- Two toggle clamps hold a granulator's lid shut on its gasket. This is the piece that presses on the lid; 60 a year.
- Datum: the bowl's axis for radius, the top of its rim for height.
- Lid: 154 mm in radius, its top at +8.3 mm when shut, the upper edge rounded 4 mm.
- The hook turns on a fixed 5 mm pin at radius 161 mm, height −2 mm, in a fork 12.2 mm wide.
- A link 3.04 mm thick pushes up on a 4 mm pin at radius 174 mm, height −2 mm, to close. The pin must stay fixed in the hook and turn in the link. To open, the link pulls the hook round by about 50°; the lid must then lift past it.
- Load: 20 mbar under a 290 mm gasket, 132 N in all, or at most 66 N a hook, plus the gasket's own push.
- Opened by hand several times a day, and washed.

The hook is a short rocker: the link lifts its tail, and its nose comes down on the lid. I mill it from 304, with outline, both pin holes and fork in one set-up, so that the holes stay true to the nose.

- **Nose:** it reaches in to radius 146 mm. The lid's flat top ends at 150 mm, so 4 mm of flat contact remain across the 12 mm width.
- **Throat:** at radius 156 mm, 2 mm clear of the lid's edge. Swung open by 50°, the nose stands about 5 mm outside the lid.
- **Strength:** the nose is 7 mm deep at its root. Pressure alone gives 66 N × 10 mm over 12 × 7²/6 mm³, about 7 MPa, which leaves ample room for the gasket's push.
- **Tail:** a 3.24 mm slot takes the link between two cheeks, so the push stays central.
- **Holes:** 5.1 mm to turn on the pivot, 3.98 mm to grip the link's pin.

CAD program (build123d, mm):

```python
"""Clamp hook."""

from build123d import *

SHEET_3 = 3.04
DOWEL_PRESS = 0.02
CUTTER_R = 3.3
RIM_Z = 1058
LID_GAP, LID_T = 0.3, 8
LID_Z = RIM_Z + LID_GAP
LID_TOP = LID_Z + LID_T
SIDE_PLAY = 0.2
CLAMP_W = 12
CLAMP_LUG_W = 24
PIVOT_D = 5
LINK_PIN_D = 4
PIN_PLAY = 0.1
HOOK_FORK = 165
HOOK_PIN = (161, -2)
TAIL_PIN = (174, -2)
UP = (0, 0, 1)
FAR = (0, 1, 0)
ON_BASE = (Align.CENTER, Align.CENTER, Align.MIN)


def outline(points, plane=Plane.XZ):
    """A closed outline; a third number rounds that corner."""
    with BuildSketch() as sketch:
        Polygon(*[p[:2] for p in points], align=None)
        for p in points:
            if len(p) > 2:
                fillet(sketch.vertices().sort_by_distance((p[0], p[1], 0))[0], p[2])
    return plane * sketch.sketch


def slot(a, b, width, plane=Plane.XY):
    with BuildSketch() as sketch:
        SlotCenterPoint(((a[0] + b[0]) / 2, (a[1] + b[1]) / 2), b, width)
    return plane * sketch.sketch


def boss(d, length, *places, way=UP, mode=Mode.ADD):
    with Locations(*[Plane(origin=p, z_dir=way).location for p in places or [(0, 0, 0)]]):
        Cylinder(d / 2, length, align=ON_BASE, mode=mode)


def drill(d, depth, *places, way=UP):
    boss(d, depth, *places, way=way, mode=Mode.SUBTRACT)


def block(w, h, length, *places, mode=Mode.ADD):
    with Locations(*places or [(0, 0, 0)]):
        Box(w, h, length, align=ON_BASE, mode=mode)


def pocket(w, h, length, *places):
    block(w, h, length, *places, mode=Mode.SUBTRACT)


def cross_holes(d, *pins):
    drill(d, CLAMP_LUG_W, *[(r, -CLAMP_LUG_W / 2, z) for r, z in pins], way=FAR)


nose, throat, back = LID_TOP - RIM_Z, HOOK_PIN[0] - 5, HOOK_PIN[1] + 5
with BuildPart() as part:
    extrude(outline([(throat, HOOK_PIN[1]), TAIL_PIN, (TAIL_PIN[0], back), (168, back, CUTTER_R), (163, nose + 8, 6), (146, nose + 6, 3), (146, nose), (throat, nose, CUTTER_R)]), CLAMP_W / 2, both=True)
    extrude(slot(HOOK_PIN, TAIL_PIN, 10, Plane.XZ), CLAMP_W / 2, both=True)
    pocket(20, SHEET_3 + SIDE_PLAY, 40, (HOOK_FORK + 10, 0, -20))
    cross_holes(PIVOT_D + PIN_PLAY, HOOK_PIN)
    cross_holes(LINK_PIN_D - DOWEL_PRESS, TAIL_PIN)

result = part.part
```
